Each jaw of a crate gripper has a sheet that touches the crate. Behind the sheet, this part stiffens it and hangs it from a moving carrier plate.

- Datum: middle of the part's top edge on the crate's side. The carrier lies on top, 230 mm wide, with 6.6 mm holes 6 mm outwards at ±35 and ±100 mm.
- The sheet, 3 mm thick and 230 mm long, lies against the inner face. Its holes for M6 are 25 mm down, at 0 and ±70 mm.
- When the gripper stops sideways, the crate pushes outwards with up to 730 N, 63 mm down. Its weight adds up to 410 N downwards, 21.5 mm inside the face.
- Outwards there are 22 mm of room before a crate in the next lane.
- 40 a year.

The neighbouring crate keeps the bar thin and the screws need metal around them, so it is 12 mm thick, with the M6 threads in the middle of its top edge.

The crate levers it outwards with 730 × 63 + 410 × 27.5 = 57 N m. On a lever of 6 mm and four screws that is about 2.5 kN each, well within an M6 in threads 15 mm deep. The bar itself sees about 10 MPa.

Flat bar of 6061-T6, 50 × 12 mm, needs no milling. It is sawn to 230 mm, the sheet's length, drilled and tapped in a jig, tumbled and anodised. The 50 mm of height back the sheet well past its screws.

Three M6 threads go right through the face, so the sheet can be changed from inside the jaw.

CAD program (build123d, mm):

```python
"""Jaw bar. Hangs from z = 0."""

from build123d import *

UP = (0, 0, 1)
LEFT = (-1, 0, 0)
BELOW = (Align.CENTER, Align.CENTER, Align.MAX)


def pair(half, centre=0):
    return (centre - half, centre + half)


def grid(us, vs):
    return [(u, v) for u in us for v in vs]


def shifted(pattern, du, dv):
    return [(u + du, v + dv) for u, v in pattern]


PITCH = {3: 0.5, 4: 0.7, 5: 0.8, 6: 1, 8: 1.25, 10: 1.5, 20: 2.5}
JAW_GAP = 590
BLOCK_20_LONG = (30, 4.6, 44, 92.2, 65.2, 50, 32, 5, 6)
JAW_L = 230
PAD_T = 10
JAW_T = 3
BAR_T = 12
BAR_H = 50
JAW_X = JAW_GAP / 2 + PAD_T
BAR_X = JAW_X + JAW_T
CARRIER_T = 12
CARRIER_Z = -BLOCK_20_LONG[0] - CARRIER_T
BAR_HOLES, JAW_HOLES = grid((BAR_X + BAR_T / 2,), (-100, -35, 35, 100)), grid((-70, 0, 70), (-67,))


def facing(point, way, along=None):
    """The place at point whose z axis points along way."""
    return Plane(origin=point, x_dir=along, z_dir=way).location


def spots(way, level, pattern):
    """Places on the face that looks along way and lies at level; pattern gives the two other coordinates."""
    k = [abs(v) for v in way].index(1)
    return [facing((*p[:k], level, *p[k:]), way) for p in pattern]


def block(xs, ys, zs, mode=Mode.ADD):
    with Locations((sum(xs) / 2, sum(ys) / 2, sum(zs) / 2)):
        Box(abs(xs[1] - xs[0]), abs(ys[1] - ys[0]), abs(zs[1] - zs[0]), mode=mode)


def drilled(way, level, pattern, d, depth):
    with Locations(*spots(way, level, pattern)):
        Cylinder(d / 2, depth, align=BELOW, mode=Mode.SUBTRACT)


def tapped(way, level, pattern, size, depth, blind=False):
    drilled(way, level, pattern, size, depth)
    if blind:
        drilled(way, level, pattern, size - PITCH[size], depth + 3 * PITCH[size])


with BuildPart() as bar:
    block((0, BAR_T), pair(JAW_L / 2), (-BAR_H, 0))
    tapped(UP, 0, shifted(BAR_HOLES, -BAR_X, 0), 6, 15, blind=True)
    tapped(LEFT, 0, shifted(JAW_HOLES, 0, -CARRIER_Z), 6, BAR_T)

result = bar.part
```
